Three decks of a small service robot stand one above another, on four posts per storey. One part must serve both storeys.
- Clear height between decks: 120 mm.
- Lower storey, foot: an M8 × 16 screw comes up through a 3.42 mm deck.
- Between storeys: the posts join in line through a 1.9 mm deck with 8.5 mm holes.
- Upper storey, top: a 1.9 mm deck and a 4.76 mm mast foot with a 9 mm hole, closed by an M8 lock nut 9.2 mm high.
- Joints are tightened to 12 N m; a post must be held or turned with the decks close by.
- A shove on the robot puts about 250 N up or down on a post.
- Dry indoor use. 1,200 a year.

If each post has a male thread on top and a female one below, the same part stacks on itself. The M8 stud is 18 mm long. Through the middle deck it enters the next post by 16 mm, and that post is tapped 20 mm deep, so it never bottoms. On top, two sheets and the nut take 15.9 mm, and the thread stands out 2.1 mm.

Bar of 14.287 mm leaves over 3 mm of wall round the tapped hole and a shoulder round the 8.5 mm deck holes. At 1,200 a year, turning free-cutting steel is quick. A neck of 6.2 mm, 3 mm long, ends the thread short of the shoulder, so that the shoulder seats flat. Drawn to 12 N m the joint clamps with about 7.5 kN, some 250 MPa in the neck, and 250 N won't open it.

A 6.2 mm cross hole at mid-height takes a hardened 6 mm tommy bar, with which the post is held or turned at 12 N m. Pushed 100 mm out on one side, the bar carries 11 N m where it leaves the post, about 525 MPa. A 4 mm bar would see about 1,770 MPa there, and even a hardened one would bend or snap. 4 mm of steel stays on each side of the hole.

The model, in CadQuery:

```python
"""Pillar."""

import cadquery as cq

PILLAR_D = 14.287
PILLAR_L = 120
PILLAR_STUD = 18
PILLAR_TAP = 20
TOMMY_HOLE = 6.2  # for a hardened 6 mm bar
RELIEF = (6.2, 3)  # behind an M8 stud
LEAD_IN = 0.5

pillar = (
    cq.Workplane("XY")
    .circle(PILLAR_D / 2)
    .extrude(PILLAR_L)
    .faces(">Z")
    .workplane()
    .circle(RELIEF[0] / 2)
    .extrude(RELIEF[1])
    .faces(">Z")
    .workplane()
    .circle(8 / 2)
    .extrude(PILLAR_STUD - RELIEF[1])
    .faces(">Z")
    .edges()
    .chamfer(2 * LEAD_IN)
)
pillar = pillar.cut(cq.Workplane("XY").circle(8 / 2).extrude(PILLAR_TAP))
pillar = pillar.cut(cq.Workplane("XY").circle(6.8 / 2).extrude(PILLAR_TAP + 4))
pillar = pillar.cut(
    cq.Workplane("XZ", origin=(0, 0, PILLAR_L / 2))
    .circle(TOMMY_HOLE / 2)
    .extrude(PILLAR_D, both=True)
)

result = pillar
```
